We need the toothed wheel that drives a rubber track, 300 a year. It turns at 28 rpm in either direction and engages the track's steel core bars, 54 mm apart, with 19 bars to a turn. From the hub's axis, the track's cord line runs at 163.3 mm. Each bar has a round underside of 13 mm radius, reaching 16 mm inside that line. The holes between bars are 46 mm wide, and guide horns stand 30 mm apart. The hub offers a 195.9 mm spigot and a flange with nine M12 threads on a 220 mm circle. Peak torque is 3,000 N m, and one tooth may have to carry all of it. Mud and sand pack into the teeth, and a worn wheel must be replaceable.

Wear in sand decides the material: 42CrMo4 plate, with the teeth induction hardened. The profile is flat, so a laser cuts it with its teeth to shape and no gear cutting is needed.

At 20 mm thick it leaves 5 mm to each horn. The peak pull is 3,000 / 0.163 = 18.4 kN. Carried by one tooth, about 24 mm thick at the level of the seat's centre, that is 38 MPa in shear.

The seats have a 14 mm radius, 1 mm more than the bars, so a bar settles on the floor of the seat even with some dirt. Above them the flanks open at 22 degrees a side, which lets bars enter and leave. The tips are 342 mm across.

The 196 mm bore is ground after hardening and centres the wheel on the hub. Nine 13.5 mm holes take M12 screws, so a worn sprocket unbolts from the hub.

The model, in build123d:

```python
"""Sprocket. From z = 0, the face that meets the hub's flange."""

import math
from build123d import *

TRACK_PITCH = 54
CARCASS_IN = 16
SPROCKET_TEETH = 19
SPROCKET_R = SPROCKET_TEETH * TRACK_PITCH / math.tau
HUB_D = 196
SPROCKET_T, SPROCKET_TIP_D, SPROCKET_SEAT_R, SPROCKET_FLARE = 20, 342, 14, 22
SPROCKET_BOLTS, SPROCKET_BOLT_CIRCLE = 9, 220
CLEARANCE = {5: 5.5, 6: 6.6, 8: 9, 10: 11, 12: 13.5}


def heading(angle):
    return Vector(math.cos(angle), math.sin(angle))


def polar(r, degrees):
    return r * math.cos(math.radians(degrees)), r * math.sin(math.radians(degrees))


def circle_of(diameter, count, first=0):
    return [polar(diameter / 2, first + k * 360 / count) for k in range(count)]


def half_section(outline, rounded=(), radius=4):
    """The face to revolve about z; the corners in rounded get the radius."""
    with BuildSketch(Plane.XZ) as section:
        Polygon(*[(d / 2, z) for d, z in outline], align=None)
        if rounded:
            fillet([v for v in section.vertices() if any(math.dist((2 * v.X, v.Y), corner) < 1e-6 for corner in rounded)], radius)
    return section.sketch


def revolved(outline):
    with BuildPart() as ring:
        revolve(half_section(outline), Axis.Z)
    return ring.part


def lead_in(d, z=0.0, size=0.5):
    """The room of a 45 degree chamfer at the mouth of a hole, for a face at z that looks either way."""
    return revolved([(0, z + size), (d, z + size), (d + 2 * size, z), (d, z - size), (0, z - size)])


SPROCKET_HOLES = circle_of(SPROCKET_BOLT_CIRCLE, SPROCKET_BOLTS)


def sprocket_outline():
    """A seat for a core bar lies on +x."""
    seat, flare, step = SPROCKET_R - CARCASS_IN + SPROCKET_SEAT_R, math.radians(SPROCKET_FLARE), 360 / SPROCKET_TEETH
    tip, way = SPROCKET_TIP_D / 2, heading(flare)
    foot = Vector(seat, 0) + heading(flare + math.pi / 2) * SPROCKET_SEAT_R
    crest = foot + way * (math.sqrt(foot.dot(way) ** 2 - foot.length ** 2 + tip ** 2) - foot.dot(way))
    with BuildSketch() as outline:
        with BuildLine():
            for at in (k * step for k in range(SPROCKET_TEETH)):
                feet, crests = [[Vector(p.X, side * p.Y).rotate(Axis.Z, at) for side in (-1, 1)] for p in (foot, crest)]
                ThreePointArc(feet[0], polar(seat - SPROCKET_SEAT_R, at), feet[1])
                for ends in zip(feet, crests):
                    Line(*ends)
                ThreePointArc(crests[1], polar(tip, at + step / 2), crests[0].rotate(Axis.Z, step))
        make_face()
    return outline.sketch


with BuildPart() as sprocket:
    extrude(sprocket_outline(), amount=SPROCKET_T)
    Hole(HUB_D / 2)
    add([lead_in(HUB_D, face, 1) for face in (0, SPROCKET_T)], mode=Mode.SUBTRACT)
    with Locations(*SPROCKET_HOLES):
        Hole(CLEARANCE[12] / 2)

result = sprocket.part
```
